Hold a soldering iron upright on a moving arm. The iron has a plastic neck, 20 mm in diameter and 20.5 high, with a larger collar above it. It gets about 50 °C warm there. Right below the neck sits a nut, 23.2 mm wide, which unscrews by hand together with the guard coil; without them the iron goes down through a 20 mm hole as far as its collar.

The arm offers a flat upright face, 50 wide and 16 high, with two M4 threads on its middle line, 38 mm apart. From that face, the iron's axis stands 24.5 mm forward, midway between the threads.

The tip presses on the work with about 10 N, and a jam can push the iron up with 45 N. It must not slip in either case, nor may the neck be crushed at one spot. The customer's fitters change irons themselves and want to do it from outside with one key. Every gram rides on the slide. 400 a year.

A push upward moves the collar away from the clamp, so friction must hold the iron. At a coefficient of 0.2 and two jaws, 45 N needs 45 / 0.4 = 113 N of clamping. One M4 screw gives that easily.

I make a slit block of aluminium, milled from the solid. A full 20 mm bore, 16 high, presses on the neck all round, and its rims are broken by 0.5 mm. Beside the bore 3 mm of wall remain, thin enough to close when the 2 mm slit is drawn together. The slit is cut last, so the bore is machined while the block is still stiff.

The screw crosses the slit 38 mm from the foot, just ahead of the bore. One jaw has a clearance hole, the other the thread, so no loose nut is needed.

The foot is 50 wide and only 5.5 thick, with two 4.5 mm holes. The body in front of it narrows to 26 mm to save weight.

The model, in CadQuery:

```python
"""Iron clamp. Slit block round the iron's neck; origin in the middle of its foot."""

import cadquery as cq

CLEAR = {2: 2.4, 3: 3.4, 4: 4.5, 5: 5.5, 6: 6.4, 8: 8.5}
LEAD_IN = 0.5
PLATE = 3
BRACKET_X = 203.5
HEAD_X = BRACKET_X + PLATE
COLUMN_T = 17
RAIL_H = 13
RAIL_X = HEAD_X + COLUMN_T
CARRIAGE_X = RAIL_X + RAIL_H
FACE_X = CARRIAGE_X + PLATE
IRON_X = 280
IRON_NECK = 20
ARM_D = 16
ARM_L = 50
ARM_H = 16
ARM_SCREW = 19
CLAMP_X, CLAMP_BASE, CLAMP_W, CLAMP_L, CLAMP_SCREW_X, CLAMP_SLIT = FACE_X + ARM_D, 5.5, 26, 43.5, 38, 2
CLAMP_JAW = (CLAMP_W - CLAMP_SLIT) / 2

bore = IRON_X - CLAMP_X
body = CLAMP_W / 2

# Foot and body
clamp = (
    cq.Workplane("XY")
    .box(CLAMP_BASE, ARM_L, ARM_H, centered=(False, True, True))
    .union(cq.Workplane("XY").box(CLAMP_L, CLAMP_W, ARM_H, centered=(False, True, True)))
    .edges("|Z and >X")
    .fillet(1)
    .edges("|Z")
    .edges(cq.selectors.BoxSelector((CLAMP_BASE - 1, -body - 1, -1), (CLAMP_BASE + 1, body + 1, 1)))
    .fillet(2.3)
)

# Bore for the iron's neck
clamp = (
    clamp.faces(">Z")
    .workplane(origin=(bore, 0, 0))
    .hole(IRON_NECK)
    .edges("%CIRCLE")
    .edges(cq.selectors.RadiusNthSelector(-1))
    .chamfer(LEAD_IN)
)

# Slit
clamp = clamp.cut(
    cq.Workplane("XY", origin=(bore, 0, 0))
    .box(CLAMP_L - bore, CLAMP_SLIT, 2 * ARM_H, centered=(False, True, True))
)

# Arm screws, then the clamp screw: clearance in one jaw, M4 tap in the other
arm_screws = (
    cq.Workplane("YZ")
    .pushPoints([(-ARM_SCREW, 0), (ARM_SCREW, 0)])
    .circle(CLEAR[4] / 2)
    .extrude(CLAMP_BASE)
)
clearance = cq.Workplane("XZ", origin=(CLAMP_SCREW_X, body, 0)).circle(CLEAR[4] / 2).extrude(CLAMP_JAW)
tap = cq.Workplane("XZ", origin=(CLAMP_SCREW_X, -body, 0)).circle(4 / 2).extrude(-CLAMP_JAW)

result = clamp.cut(arm_screws).cut(clearance).cut(tap)
```
